In a wiper gearbox, this wheel takes the motor's worm and carries the crank: 70:1 from a single-start steel worm of module 1 and 7.8 mm pitch diameter, 39.2 mm from the wheel's axis, with its thread cut 0.5 mm thin, 0.3 mm to favour our teeth and 0.2 mm for backlash. It turns on a fixed 12 mm steel axle in a greased chamber of 37 mm radius, under a ceiling 8 mm above the worm's axis, and drives an 8 mm steel pin at 14 mm radius that reaches from a link 5.1 mm below that axis to 3.4 mm above it. Its upper face, 4 mm above the worm's axis, carries a 0.5 mm brass contact ring (35 bore, 64.6 outside, a 9 mm notch in to 27.2 mm radius, 216° anticlockwise from the crank seen from above, a bite of 5.6 mm radius about the crank pin, three 2.1 mm holes on 20.2 mm radius at 60°, 180° and 300° from the crank) that must lie flush for sliding contacts; a blocked blade loads the wheel with 14 N m now and then, and we make 150,000 a year.

Acetal runs quietly on greased steel and needs no bearing bush. The blank is moulded, then both bores are reamed and the 7.4° slanted teeth hobbed, as a mould would have to unscrew from them.

At 14 N m the teeth see 14 / 0.0353 = 400 N. I make them 8 mm wide and 0.3 mm thicker than standard, using what the worm gives up. I estimate about 60 MPa, near acetal's limit: bearable now and then, but not hot.

The hub is 12.8 mm long on a 12.08 mm bore, so the rim can dip only about 0.23 mm. A 3 mm web with eight ribs joins it to the rim and avoids thick lumps. Hub and crank boss stand 1 mm proud below, so they touch the link and the teeth don't.

The ring's recess follows its notch, so the contacts slide from brass to plastic on one level. Three pegs are staked over it.

The part in FreeCAD (millimetres):

```python
"""Worm wheel."""

from math import acos, asin, atan2, cos, degrees, pi, radians, sin, tan
import FreeCAD as App
import Part
from FreeCAD import Vector

DRAFT = 0.6
ORIGIN, Z_AXIS = Vector(0, 0, 0), Vector(0, 0, 1)


def polar(r, angle, z=0):
    return Vector(r * cos(radians(angle)), r * sin(radians(angle)), z)


TOP_Z = 37
WALL = 3
MOTOR_Z = 26
MODULE = 1
WHEEL_TEETH = 70
WORM_PITCH_D = 7.8
WHEEL_W = 8
TOOTH_PLUS = 0.3  # the plastic teeth are so much thicker than standard; the steel thread gives up this and the backlash
HELIX = degrees(asin(MODULE / WORM_PITCH_D))
LEAD = pi * MODULE / cos(radians(HELIX))
WHEEL_Z, HUB_R, HUB_DROP, HUB_TOP_Z = MOTOR_Z - WHEEL_W / 2, 8.5, 1, TOP_Z - WALL - 0.2
AXLE_D = 12
RING_T, RING_IN, RING_OUT, RING_NOTCH, RING_PEG_R, RING_PEG_D = 0.5, 17.5, 32.3, (27.2, 9), 20.2, 2  # notch: root radius, width
CRANK_R = 14
CRANK_ANGLE = -10
CRANK_PIN_D = 8
WHEEL_BORES = [(0, AXLE_D + 0.08), (CRANK_R, CRANK_PIN_D + 0.06)]  # x, diameter
FINGER_ANGLE = 206


def post(at, r, z0, z1, draft=DRAFT):
    """A round boss or core pin that narrows from z0 toward z1."""
    height = abs(z1 - z0)
    return Part.makeCone(
        r, r - height * tan(radians(draft)), height,
        Vector(at[0], at[1], z0), Vector(0, 0, 1 if z1 > z0 else -1),
    )


def gear(module, teeth, backlash, helix=0):
    """Involute teeth of 20 degrees, the first on +x."""
    pitch = module * teeth / 2 / cos(radians(helix))
    pressure = atan2(tan(radians(20)), cos(radians(helix)))
    base, root, tip = pitch * cos(pressure), pitch - 1.25 * module, pitch + module

    def involute(r):
        return tan(acos(base / r)) - acos(base / r)

    def half(r):
        return degrees(pi / 2 / teeth - backlash / 2 / pitch + involute(pitch) - involute(r))

    def spline(points):
        curve = Part.BSplineCurve()
        curve.interpolate(points)
        return curve.toShape()

    step = 360 / teeth
    flank = [root + (tip - root) * k / 4 for k in range(5)]
    edges = []
    for k in range(teeth):
        rise = [polar(r, k * step - half(r)) for r in flank]
        fall = [polar(r, k * step + half(r)) for r in reversed(flank)]
        following = polar(root, (k + 1) % teeth * step - half(root))
        edges += [
            spline(rise),
            Part.LineSegment(rise[-1], fall[0]).toShape(),
            spline(fall),
            Part.LineSegment(fall[-1], following).toShape(),
        ]
    return Part.Wire(edges)


def make_park_ring(grow=0):
    root, width = RING_NOTCH
    notch = Part.makeBox(
        40 - root - grow, width - 2 * grow, RING_T,
        Vector(root + grow, grow - width / 2, 0),
    )
    upright = [e for e in notch.Edges if abs(e.tangentAt(e.FirstParameter).z) > 0.9]
    notch = notch.makeFillet(1, upright).rotated(ORIGIN, Z_AXIS, FINGER_ANGLE - CRANK_ANGLE)
    crank = Part.makeCylinder(CRANK_PIN_D / 2 + 1.6 - grow, RING_T, Vector(CRANK_R, 0, 0))
    pegs = [
        Part.makeCylinder(RING_PEG_D / 2 + 0.05 - grow / 2, RING_T, polar(RING_PEG_R, angle))
        for angle in (60, 180, 300)
    ]
    ring = Part.makeCylinder(RING_OUT + grow, RING_T)
    return ring.cut([Part.makeCylinder(RING_IN - grow, RING_T), crank, notch] + pegs)


def make_wheel():
    """z = 0 is the rim's face toward the link, on which hub and crank boss bear. The park ring lies flush in the other face, under three staked pegs."""
    tip, web = LEAD * WHEEL_TEETH / 2 / pi + MODULE, WHEEL_W - 3
    twist = degrees(WHEEL_W * tan(radians(HELIX)) / (tip - MODULE))
    outline = gear(MODULE, WHEEL_TEETH, -TOOTH_PLUS, HELIX)
    bottom = outline.rotated(ORIGIN, Z_AXIS, -twist / 2)
    top = outline.rotated(ORIGIN, Z_AXIS, twist / 2).translated(Vector(0, 0, WHEEL_W))
    wheel = Part.makeLoft([bottom, top], True, True)
    wheel = wheel.cut(post((0, 0), tip - 4.5, 0, web, 1))
    wheel = wheel.fuse(post((0, 0), HUB_R, web, -HUB_DROP))
    wheel = wheel.fuse(post((0, 0), HUB_R, WHEEL_W, HUB_TOP_Z - WHEEL_Z))
    wheel = wheel.fuse(post((CRANK_R, 0), 6.9, web, -HUB_DROP))

    rib_in, rib_out = HUB_R - 1, tip - 4
    rib = Part.makeBox(rib_out - rib_in, 2, 2.5, Vector(rib_in, -1, web - 2.5))
    wheel = wheel.fuse([rib.rotated(ORIGIN, Z_AXIS, k * 45) for k in range(8)])

    for x, d in WHEEL_BORES:
        wheel = wheel.cut(Part.makeCylinder(d / 2, 20 + HUB_DROP, Vector(x, 0, -HUB_DROP)))

    wheel = wheel.cut(make_park_ring(0.1).translated(Vector(0, 0, WHEEL_W - RING_T)))

    head_r, head_h = 1.7, 0.7
    heads = [
        Part.makeCylinder(head_r, head_h, polar(RING_PEG_R, angle, WHEEL_W))
        for angle in (60, 180, 300)
    ]
    return wheel.fuse(heads).removeSplitter()


result = make_wheel()
Part.show(result)
```
